An idler gear in a robot's wrist turns on a fixed pin. Heights are from the floor of the gear room, positions from the pin's axis.

- The gear has 70 mm diameter and lies between 11 and 25 mm height. It runs on two ball bearings, 15 x 28 x 7, side by side, to be held both ways. They go on by hand, in place.
- Its two mates stand 56 mm to either side, along x. Their tooth forces add up to 2.9 kN along y, at mid-height of the gear, in either direction.
- The floor offers a reamed hole of 6 mm, 9 deep, on the axis, and two M6 threads at y = ±19.
- A turning disc of 85 mm diameter, centred at x = -56, stands 4 mm out of the floor, in an opening of 94 mm diameter. Don't touch it.
- The room is 74 mm wide here and full of oil.
- 2,000 a year.

The turning disc comes within 13.5 mm of the axis, so a full round foot does not fit. I turn a foot of 56 mm and mill two flats on it, 24 mm apart, which leaves 1.5 mm to the disc. The foot overhangs the disc's opening by up to 3 mm, on a side where the load along y does not press. The long way lies along y, in line with the load, where the screws resist tipping best.

The gear passes 3 mm above the 8 mm foot, too little for cap heads, so the M6 screws are countersunk. A 5.99 mm spigot centres the pin.

A 19 mm shoulder carries the bearings at the right height, and a circlip groove closes the seat. The load stands still on the inner rings, so they need no press fit: the seat is 14.98 mm and they slide on by hand.

At the root of that seat 2.9 kN on a 7 mm lever gives about 61 MPa. 42CrMo4 has ample reserve for a load that keeps reversing.

CAD program (build123d, mm):

```python
"""Idler pin, upright along z. The floor of the gear room lies at z = 80 (POCKET_FLOOR with its sign turned)."""

import math
from collections import namedtuple
from itertools import pairwise
from build123d import *

LEAD_IN = 0.5
GLAND_RAMP = (2, 30)
PITCH = {3: 0.5, 4: 0.7, 5: 0.8, 6: 1, 8: 1.25, 10: 1.5, 12: 1.75, 14: 1.5, 16: 2, 18: 1.5, 20: 1.5, 24: 2, 70: 2}
CLEAR = {3: 3.4, 4: 4.5, 5: 5.5, 6: 6.6, 8: 9, 10: 11, 12: 13.5, 16: 17.5, 24: 26}
CIRCLIPS = {15: (14.3, 1, 3.6, 2.2), 20: (19, 1.2, 4, 2.6), 35: (33, 1.5, 5.6, 3.9), 58: (55, 2, 7.3, 5.6)}  # DIN 471: groove, thickness, lug, back
COUNTERSINK = 2.24  # of the thread, ISO 10642
POCKET_FLOOR = -80
SPUR_FACE = 14
SIDE_GEAR_Y = -91


def grid(place, xs, ys):
    return [place * Pos(x, y) for x in xs for y in ys]


def raised(places, z):
    return [place * Pos(0, 0, z) for place in places]


def outline(points):
    """A face inside points (x, y) or (x, y, corner radius)."""
    way = 1 if sum(a[0] * b[1] - a[1] * b[0] for a, b in pairwise([*points, points[0]])) > 0 else -1
    face = Face(Wire.make_polygon([p[:2] for p in points[::way]]))
    for x, y, radius in (p for p in points if len(p) > 2):
        face = face.fillet_2d(radius, [min(face.vertices(), key=lambda v: math.dist((v.X, v.Y), (x, y)))])
    return face


def oblong(x0, x1, y0, y1, radius=0):
    return outline([(x, y, radius)[: 3 if radius else 2] for x, y in ((x0, y0), (x1, y0), (x1, y1), (x0, y1))])


def spin(profile, place=Location(), mode=Mode.ADD):
    """Revolves (r, z) points about the z axis of a place."""
    revolve(place * (Plane.XZ * outline(profile)), Axis(place), mode=mode)


def prism(sketch, z0, z1, place=Location(), mode=Mode.ADD):
    extrude(place * Pos(0, 0, z0) * sketch, z1 - z0, dir=place.z_axis.direction, mode=mode)


Turned = namedtuple("Turned", "start outside inside ramps", defaults=[(), ()])


def lead_in(d, z, ramps):
    return next((ramp[2:] for ramp in ramps if abs(ramp[0] - d) < 1 and ramp[1] == z), (LEAD_IN, LEAD_IN))


def contour(start, steps, way, ramps=()):
    """The (r, z) points of a turned outside (way 1) or bore (way -1), with a lead-in on each edge that stands out, but not at a circlip."""
    points, beyond, floors = [], 0 if way > 0 else math.inf, [row[0] for row in CIRCLIPS.values()]
    sizes, starts = [beyond, *(d for d, _ in steps), beyond], [start, *(z for _, z in steps)]
    for k, (d, end) in enumerate(steps):
        for z, other, inward in ((starts[k], sizes[k], 1), (end, sizes[k + 2], -1)):
            deep, long = lead_in(d, z, ramps)
            stands_out = d > 0 and way * (d - other) > 2.5 * LEAD_IN and other not in floors
            points += [(d / 2 - way * deep, z), (d / 2, z + inward * long)][::inward] if stands_out else [(d / 2, z)]
    return points


def grooved(d, z, way):
    """The steps of a seat up to the end of its circlip's groove, which lies on that side of z."""
    floor, thick, *_ = CIRCLIPS[round(d)]
    return list(zip((d, floor), sorted((z, z + way * (thick + 0.1)))))


def turn(shape):
    bore = shape.inside or [(0, shape.outside[-1][1])]
    spin(contour(shape.start, shape.outside, 1, shape.ramps) + contour(shape.start, bore, -1, shape.ramps)[::-1])


Cut = namedtuple("Cut", "name kind d depth places")
MOUTHS = {"seat": (LEAD_IN, 45), "gland": GLAND_RAMP}


def pilot_depth(cut):
    """How deep the drill before a tap goes at its full diameter."""
    return cut.depth + (3 * PITCH[cut.d] if cut.kind == "tap" else 0)


def pilot_size(cut):
    if cut.kind == "sink":
        return CLEAR[cut.d]
    return round(cut.d - PITCH[cut.d] + 0.01, 1) if cut.kind == "tap" else cut.d - (0.2 if cut.d <= 13 else 0.5) if cut.kind == "ream" else cut.d


def machine(*cuts):
    tools = []
    for cut in cuts:
        r, pilot, deep = cut.d / 2, pilot_size(cut) / 2, pilot_depth(cut)
        if cut.kind == "face":
            profile = [(0, cut.depth), (r, cut.depth), (r, 0), (0, 0)]
        elif cut.kind in MOUTHS:
            long, angle = MOUTHS[cut.kind]
            profile = [(0, 0), (r + long * math.tan(math.radians(angle)), 0), (r, -long), (r, -cut.depth), (0, -cut.depth)]
        elif cut.kind == "spot":
            profile = [(0, 0), (r, 0), (r, -cut.depth), (0, -cut.depth)]
        elif cut.kind == "sink":
            profile = [(0, 0), (r * COUNTERSINK, 0), (pilot, pilot - r * COUNTERSINK), (pilot, -deep), (0, -deep)]
        else:
            step = [(pilot, -cut.depth), (pilot, -deep)] if cut.kind == "tap" else [(pilot, -deep)] if cut.kind == "ream" else []
            profile = [(0, 0), (r, 0), (r, -cut.depth), *step, (0, -deep - 0.6 * pilot)]
        tool = Solid.revolve(Plane.XZ * outline(profile), 360, Axis.Z)
        tools += [place * tool for place in cut.places]
    if tools:
        add(tools, mode=Mode.SUBTRACT)


IDLER_SCREWS, IDLER_FOOT = grid(Location(), (0,), (-19, 19)), (56, 24, 8)  # the foot's diameter, width and thickness
CLIP_END = 3
SIDE_GEAR_SEAT = [*grooved(15.01, SPUR_FACE - SIDE_GEAR_Y, 1), (15.01, SPUR_FACE - SIDE_GEAR_Y + CLIP_END + 2)]
IDLER_SEAT = 14.98  # the inner rings of the 6902 bearings stand still under their load, so they slide on by hand, between shoulder and circlip
IDLER_PIN = Turned(-POCKET_FLOOR - 8, [(5.99, -POCKET_FLOOR), (IDLER_FOOT[0], IDLER_FOOT[2] - POCKET_FLOOR), (19, -SIDE_GEAR_Y),
                                       *((min(d, IDLER_SEAT), z) for d, z in SIDE_GEAR_SEAT)])
IDLER_SINKS = [Cut("screws", "sink", 6, IDLER_FOOT[2] + 1, raised(IDLER_SCREWS, IDLER_FOOT[2] - POCKET_FLOOR))]

with BuildPart() as pin:
    turn(IDLER_PIN)
    prism(oblong(-IDLER_FOOT[1] / 2, IDLER_FOOT[1] / 2, -IDLER_FOOT[0], IDLER_FOOT[0]), 0, 120, mode=Mode.INTERSECT)
    machine(*IDLER_SINKS)

result = pin.part
```
